The back cover of a robot's torso is held to two steel tubes well behind its skin. At shoulder height this piece must let two screws reach the tubes without pulling the cover inward.

- Nuts in the tubes: M4, 100 mm apart, level. Their faces lie 61 mm behind the body's axis.
- Cover: 3 mm ABS, curved; at the screws its outside lies about 90 mm behind the axis. It has a 14.5 mm hole for each screw.
- Screws: M4 × 16 with a 7 mm cap head, driven from behind.
- The piece stays on the cover when that is taken off.
- From outside it should look finished: nothing stands proud of the skin.
- Load: a visitor's 30 N push on the back.
- 60 a year.

Between nut and skin lie about 29 mm. If the screws pulled directly on the cover, they would dent it, so each gets a rigid well that stands on the nut's face and takes the clamping itself.

A well is 14 mm outside, to fit the cover's hole, with an 8.5 mm bore for the head. Its floor is 4 mm thick, so the 16 mm screw reaches 12 mm into the nut. The outer ends are cut to the skin's own curve and finish flush.

One flange joins both wells: 132 × 32 mm, 2.5 mm thick and shaped to the cover's inside with 0.2 mm for glue. It keeps the wells at their 100 mm spacing and spreads a push over a large bonded area. Two curved surfaces and deep bores in one small piece point to printed PA12.

The model, in FreeCAD:

```python
"""Shoulder screw wells."""

import math
import FreeCAD as App
import Part
from FreeCAD import Vector

WALL = 3
BOND = 0.2                      # glue line between curved shells
DRAFT = 4
PAST = 7                        # a half shell's form runs this far past its parting
AROUND = 36                     # points round a section
TORSO_ROWS = [(830, 125, 96, 104, 2.1), (900, 116, 92, 95, 2.3), (980, 118, 100, 90, 2.4), (1060, 130, 112, 90, 2.5), (1140, 150, 119, 94, 2.5), (1200, 160, 113, 95, 2.5),
              (1245, 158, 95, 88, 2.5), (1272, 143, 75, 76, 2.4), (1287, 105, 62, 63, 2.2), (1295, 68, 55, 55, 2), (1316, 44, 42, 42, 2)]
LAP_T = 2.5
HEAD_R = 122
CLEAR = {3: 3.4, 4: 4.5, 5: 5.5, 6: 6.6, 8: 9}                         # clearance holes
RIVET_HEAD = {4: 1, 6: 1.5}
TUBE = 30
TUBE_X = 50
TUBE_Y = 45
WELL_D = 14
WELL_FLOOR = 4
WELL_BORE = 8.5
WELL_FLANGE = 32
BACK_WELLS = [(side * TUBE_X, z) for z in (882, 1224) for side in (1, -1)]


def eased(rows, count):
    """Rows at even steps, on curves that pass through the given ones and never overshoot them."""
    steps = [math.hypot(b[0] - a[0], max(abs(v - u) for u, v in zip(a[1:4], b[1:4]))) for a, b in zip(rows, rows[1:])]
    rates = [[(v - u) / h for u, v in zip(a, b)] for a, b, h in zip(rows, rows[1:], steps)]
    slopes = [rates[0], *([2 * p * q / (p + q) if p * q > 0 else 0 for p, q in zip(a, b)] for a, b in zip(rates, rates[1:])), rates[-1]]
    out = []
    for i in range(count):
        s, k = i * sum(steps) / (count - 1), 0
        while k < len(steps) - 1 and s > steps[k]:
            s, k = s - steps[k], k + 1
        t, h = s / steps[k], steps[k]
        out.append([(1 + 2 * t) * (1 - t) ** 2 * a + t * (1 - t) ** 2 * h * p + t * t * (3 - 2 * t) * b + t * t * (t - 1) * h * q
                    for a, b, p, q in zip(rows[k], rows[k + 1], slopes[k], slopes[k + 1])])
    return out


def lofted(rows, inset=0):
    """A solid through open rows of points that run anticlockwise and rise, its skin moved in by inset. The rows are closed by a line."""
    wires, last, count = [], len(rows) - 1, len(rows[0])
    for i, row in enumerate(rows):
        points = []
        for k, p in enumerate(row):
            along = row[min(k + 1, count - 1)] - row[max(k - 1, 0)]
            out = along.cross(rows[min(i + 1, last)][k] - rows[max(i - 1, 0)][k]).normalize()
            if i in (0, last):      # the ends stay flat
                out = Vector(out.x, out.y, 0) / max(out.x ** 2 + out.y ** 2, 0.4)
            q = p - out * inset
            points.append(q if 0 < k < count - 1 else Vector(q.x, p.y, q.z))
        curve = Part.BSplineCurve()
        curve.interpolate(Points=points, Parameters=[float(k) for k in range(count)])
        wires.append(Part.Wire([curve.toShape(), Part.LineSegment(points[-1], points[0]).toShape()]))
    return Part.makeLoft(wires, True, False, False, 8)


def half_section(z, half, depth, full):
    """Half a rounded section toward -y, leaning in from the parting by the draft."""
    over, points = math.asin(PAST / depth), []
    for k in range(AROUND // 2 + 1):
        turn = -over + (math.pi + 2 * over) * k / (AROUND // 2)
        s, c = math.sin(turn), math.cos(turn)
        r = (abs(s) ** full + abs(c) ** full) ** (-1 / full)
        y = -depth * r * s if 0 < k < AROUND // 2 else PAST
        points.append(Vector(-r * c * (half + y * math.tan(math.radians(DRAFT)) * min(1 + y / depth, 1) ** 2), y, z))
    return points


def torso_body(back, inset=0):
    return lofted([half_section(z, half, depths[back], full) for z, half, *depths, full in eased(TORSO_ROWS, 34)], inset)


def screw_wells(body, places, floor):
    """Two wells that reach from the frame through a rear shell, flush with its skin, on one flange that is bonded inside it.."""
    (x, z), skin, room, core = places[0], body(0), body(WALL + BOND), body(WALL + BOND + LAP_T)
    r, back = WELL_FLANGE / 2, Vector(0, -1, 0)
    slot = Part.Wire([
        Part.LineSegment(Vector(-x, -floor, z - r), Vector(x, -floor, z - r)).toShape(),
        Part.Arc(Vector(x, -floor, z - r), Vector(x + r, -floor, z), Vector(x, -floor, z + r)).toShape(),
        Part.LineSegment(Vector(x, -floor, z + r), Vector(-x, -floor, z + r)).toShape(),
        Part.Arc(Vector(-x, -floor, z + r), Vector(-x - r, -floor, z), Vector(-x, -floor, z - r)).toShape(),
    ])
    wells = Part.Face(slot).extrude(back * HEAD_R).common(room).cut(core)
    for px, pz in places:
        wells = wells.fuse(Part.makeCylinder(WELL_D / 2, HEAD_R, Vector(px, -floor, pz), back).common(skin))
    for px, pz in places:
        wells = wells.cut(Part.makeCylinder(WELL_BORE / 2, HEAD_R, Vector(px, -floor - WELL_FLOOR, pz), back))
        wells = wells.cut(Part.makeCylinder(CLEAR[4] / 2, WELL_FLOOR, Vector(px, -floor, pz), back))
    return wells


places = BACK_WELLS[2:]

result = screw_wells(lambda inset: torso_body(1, inset), places, TUBE_Y + TUBE / 2 + RIVET_HEAD[4])
Part.show(result)
```
